- Needed: 200 levers a year. Each turns an earthing shaft by 90° when a link pulls it up.
- Shaft: 25.4 diameter, of mild steel. Over its last 6.35 mm it has a flat, 9 from the axis, which faces straight up while the earthing rods are open.
- Link: seen from the front, its lower end then lies to the right of the shaft, 45° below the horizontal. Closing brings it to 45° above, exactly 69.3 higher.
- The link turns on a 10 mm shoulder screw with an M8 thread, put in from the front.
- The link runs 0.5 in front of the shaft's end and crosses it, so the front must be flush.
- If a rod jams near the end of its way, hand and spring load the screw with 4 kN across the lever.
- Damp indoor air.

The radius follows from the motion: a rise of 69.3 over 90° needs 69.3 / 2 / sin 45° = 49 mm from shaft to screw.

A flat lever of 6.35 plate matches the length of the shaft's flat and ends flush with it, clear of the link. It is laser-cut in S235, tapped M8, welded to the shaft round its rear face only, since a bead in front would meet the link, and then zinc-plated.

The bore is a D, 0.1 larger than the shaft all round. Its flat lies 135° from the arm and sets the angle, but a lever that is turned over fits too, and its arm then points down to the left, 90° out. So the laser must also mark the front face, and the mark must show at the shaft's end before the lever is welded. The hub is 42 across, which leaves 8.2 of metal round the bore.

The arm is 22 wide. In a jam it bends most where it leaves the hub, 31 from the screw: 4,000 x 31 / (6.35 x 22² / 6) = 242 MPa, about the yield point. Only its edges would give, since a rectangular section has half as much again in reserve. I accept that for a forced jam, to be tested.

The part in OpenSCAD (millimetres):

```openscad
// Shaft lever. The flat on the earthing shaft sets its angle.
// The origin is on the shaft's axis and z points to the front. The arm is drawn level, half-way through its swing.

$fn = 96;

PLATE = 6.35;
THROW = 120;
LEVER_R = 40;
SHOULDER_THREAD = 8;
BOLT_TRAVEL = 2 * LEVER_R * sin(THROW / 2);
EARTHER_D = 25.4;
EARTHER_SWING = 90;
EARTHER_FLAT = 9;
EARTHER_R = BOLT_TRAVEL / 2 / sin(EARTHER_SWING / 2);

module lever_arm(radius, hub) {
    difference() {
        union() {
            circle(d = hub);
            hull() {
                circle(d = 22);
                translate([radius, 0]) circle(d = 22);
            }
        }
        translate([radius, 0]) circle(d = SHOULDER_THREAD);
    }
}

module shaft_bore() {
    difference() {
        circle(r = EARTHER_D / 2 + 0.1);
        rotate(90 + EARTHER_SWING / 2)
            translate([EARTHER_FLAT + 0.1 + EARTHER_D / 2, 0])
                square(EARTHER_D, center = true);
    }
}

linear_extrude(PLATE)
    difference() {
        lever_arm(EARTHER_R, 42);
        shaft_bore();
    }
```
